A rubber impeller wears whatever it rubs on, and our pump casing is plastic. Give it a replaceable running surface that also does the pumping. Two pumps per drone make 2,000 a year, plus spares.

Datum: the floor of the casing's pocket, on the shaft's axis. The pocket is 41 mm across and 26 mm deep, closed by a flat cover. It has one flat, 18.5 mm from the axis, midway between two ports that enter at 90° to each other, 14 mm above the floor, through fittings with a 9 mm bore. A 10 mm shaft comes up through the floor.

The bought impeller is 24 mm long and 38 mm across when free, has eight vanes, and is made for a 36 mm bore. At 3,200 rpm the pump must deliver 13 L/min after losing 30% to slip and wear. The liquid is pesticide, sometimes gritty.

The liner is a cup, 40.9 mm across, with a 2 mm floor that carries the impeller's end. Its flat keys it in the pocket, so it cannot turn or go in with its ports in the wrong place.

The bore is 36 mm, which bends each vane by 1 mm. Between the ports a smooth cam rises 2.5 mm further inward and squeezes the liquid out. The ring it closes off is π(18² − 15.5²) × 24 = 6.3 mL a turn. I count on 5.9, because the cam reaches its full height only at its middle: 19 L/min at 3,200 rpm, and 13 after the 30% loss. Corners rounded 10 mm lead the vanes on and off the cam.

Two 10 mm ports clear the fittings' 9 mm bore, and an 11 mm hole clears the shaft. I choose 316 stainless for the chemicals. Investment casting gives the thin cup near its shape, so milling takes off only 0.5 mm. The surface is then polished to spare the rubber.

The model, in CadQuery:

```python
"""Pump liner. z = 0 is the motor's end of the casing; the floor of the casing's pocket, on which the liner stands, is z = 12."""

import math
import cadquery as cq

PUMP_LEN = 38
CHAMBER_D = 36
CHAMBER_FLOOR = 14
CAM_LIFT = 2.5
PUMP_PORT = 26
CAM_R = 28
CUP_D, CUP_FLAT, CUP_FLOOR, CUP_PORT, CUP_PLAY = 41, 18.5, 2, 10, 0.1  # the stainless liner
PUMP_SHAFT = 10

CUP_SEAT = CHAMBER_FLOOR - CUP_FLOOR


def make_cup(play):
    """The liner's outside; its flat, between the ports, keys it in the casing."""
    length = PUMP_LEN - CUP_SEAT
    flat = (
        cq.Workplane("XY")
        .box(CUP_D, CUP_D, length, centered=(False, True, False))
        .translate((CUP_FLAT - play / 2, 0, CUP_SEAT))
        .rotate((0, 0, 0), (0, 0, 1), 45)
    )
    return (
        cq.Workplane("XY", origin=(0, 0, CUP_SEAT))
        .circle((CUP_D - play) / 2)
        .extrude(length)
        .cut(flat)
        .edges("|Z and >(1,1,0)")
        .fillet(7)
    )


def make_chamber():
    """The bore in which the impeller runs, with the cam between its ports."""
    length = PUMP_LEN - CHAMBER_FLOOR
    cam_at = (CHAMBER_D / 2 - CAM_LIFT - CAM_R) * math.cos(math.radians(45))
    cam = cq.Workplane("XY", origin=(cam_at, cam_at, CHAMBER_FLOOR)).circle(CAM_R).extrude(length)
    return (
        cq.Workplane("XY", origin=(0, 0, CHAMBER_FLOOR))
        .circle(CHAMBER_D / 2)
        .extrude(length)
        .intersect(cam)
        .edges("|Z")
        .fillet(10)
    )


def make_pump_liner():
    """Takes the vanes' rub, and is changed with the impeller. The cam between the ports bends the vanes, and so squeezes out 5.9 mL a turn."""
    shaft_hole = cq.Workplane("XY", origin=(0, 0, CUP_SEAT)).circle((PUMP_SHAFT + 1) / 2).extrude(CUP_FLOOR)
    port_x = cq.Workplane("YZ", origin=(CUP_D / 2, 0, PUMP_PORT)).circle(CUP_PORT / 2).extrude(-6)
    port_y = cq.Workplane("XZ", origin=(0, CUP_D / 2, PUMP_PORT)).circle(CUP_PORT / 2).extrude(6)
    return make_cup(CUP_PLAY).cut(make_chamber()).cut(shaft_hole).cut(port_x).cut(port_y)


result = make_pump_liner()
```
